This cap closes the top of a small motor housing in an exoskeleton's joint drive and steadies the rotor's tail. All heights are from the housing's top face.

- Housing: 56 mm outside, bored 50 mm. Three countersunk M3 holes enter radially, 4.5 mm down, at 30, 150 and 270 degrees.
- Windings: they reach up to 9 mm below the face.
- Rotor shaft: 8 mm, in a ball bearing 8 × 16 × 5 whose lower face is 8 mm down. Other bearings locate the rotor lengthwise.
- On top, 1.5 mm above the face: in some drives a 56 mm brake on three M3 screws at 0, 120 and 240 degrees, in others a circuit board on three M3 posts at 90, 210 and 330 degrees. All are on a 21 mm radius.

The brake's reaction is 3 Nm. The drive turns at up to 3700 rpm, and at the knee it swings with the leg, so grams count. Yearly need: 400.

Concentricity matters most: the bearing seat and the pilot in the housing must share one axis. So the cap is turned from 6061-T6, with both diameters on the same side. The pilot is 49.96 mm across and 8 mm long, which stops 1 mm above the windings. A 56 mm flange, 1.5 mm thick, sits on the housing and sets the height for brake or board.

The bearing seat is 15.99 mm, a light press. It is 0.3 mm deeper than the bearing, so the cap never pushes the rotor lengthwise. A 13 mm hole lets the shaft through.

Three radial M3 threads in the pilot take the housing's screws. Six more on top, on the 21 mm radius, accept either the brake or the posts, so there is one cap for every drive. Braking loads are small: 3 Nm over three screws at 21 mm is 48 N each. Between the threads, three 13 mm and three 8 mm pockets are sunk from below to the 1.5 mm flange.

The part in FreeCAD (millimetres):

```python
"""Motor end cap, drawn as it sits, with z upward; the housing's top face is at z = 87."""

import math
import FreeCAD as App
import Part
from FreeCAD import Vector

MOTOR_D = 56
MOTOR_TOP = 87
STATOR_D = 50
END_CAP_Z, END_CAP_TOP, END_SCREW_Z, END_SCREWS = 79, 88.5, 82.5, (30, 150, 270)
TAIL_BEARING = (8, 16, 5)         # 688
POST_R = 21
POSTS = (90, 210, 330)
BRAKE_SCREWS = (0, 120, 240)
PITCH = {3: 0.5, 4: 0.7, 5: 0.8, 6: 1, 8: 1.25}
Z = Vector(0, 0, 1)


def polar(r, degrees):
    return r * math.cos(math.radians(degrees)), r * math.sin(math.radians(degrees))


def turned(*profile):
    """Revolves corners (r, z) about z."""
    points = [Vector(r, 0, z) for r, z in profile]
    face = Part.Face(Part.makePolygon(points + points[:1]))
    return face.revolve(Vector(0, 0, 0), Z, 360)


def tapped(at, way, m, depth):
    """A blind tapped hole from its mouth along a way, with the drill's point at its end."""
    r = round(m - PITCH[m], 1) / 2
    drilled = depth + 3 * PITCH[m]
    tool = turned((0, 0), (m / 2, 0), (m / 2, depth), (r, depth), (r, drilled), (0, drilled + 0.6 * r))
    tool.Placement = App.Placement(at, App.Rotation(Z, way))
    return tool


pilot, seat, floor = STATOR_D / 2 - 0.02, (TAIL_BEARING[1] - 0.01) / 2, END_CAP_Z + TAIL_BEARING[2] + 0.3
body = turned((seat + 0.4, END_CAP_Z), (pilot - 0.5, END_CAP_Z), (pilot, END_CAP_Z + 0.5), (pilot, MOTOR_TOP), (MOTOR_D / 2, MOTOR_TOP),
              (MOTOR_D / 2, END_CAP_TOP), (6.5, END_CAP_TOP), (6.5, floor), (seat, floor), (seat, END_CAP_Z + 0.4))

holes = []
for a in END_SCREWS:   # pockets between the screws
    holes.append(Part.makeCylinder(13 / 2, MOTOR_TOP - END_CAP_Z, Vector(*polar(16.5, a + 35), END_CAP_Z)))
    holes.append(Part.makeCylinder(8 / 2, MOTOR_TOP - END_CAP_Z, Vector(*polar(13.5, a + 80), END_CAP_Z)))
for a in POSTS + BRAKE_SCREWS:
    holes.append(tapped(Vector(*polar(POST_R, a), END_CAP_TOP), Vector(0, 0, -1), 3, 6))
for a in END_SCREWS:
    holes.append(tapped(Vector(*polar(pilot, a), END_SCREW_Z), Vector(*polar(-1, a), 0), 3, 8))

result = body.cut(holes).removeSplitter()
Part.show(result)
```
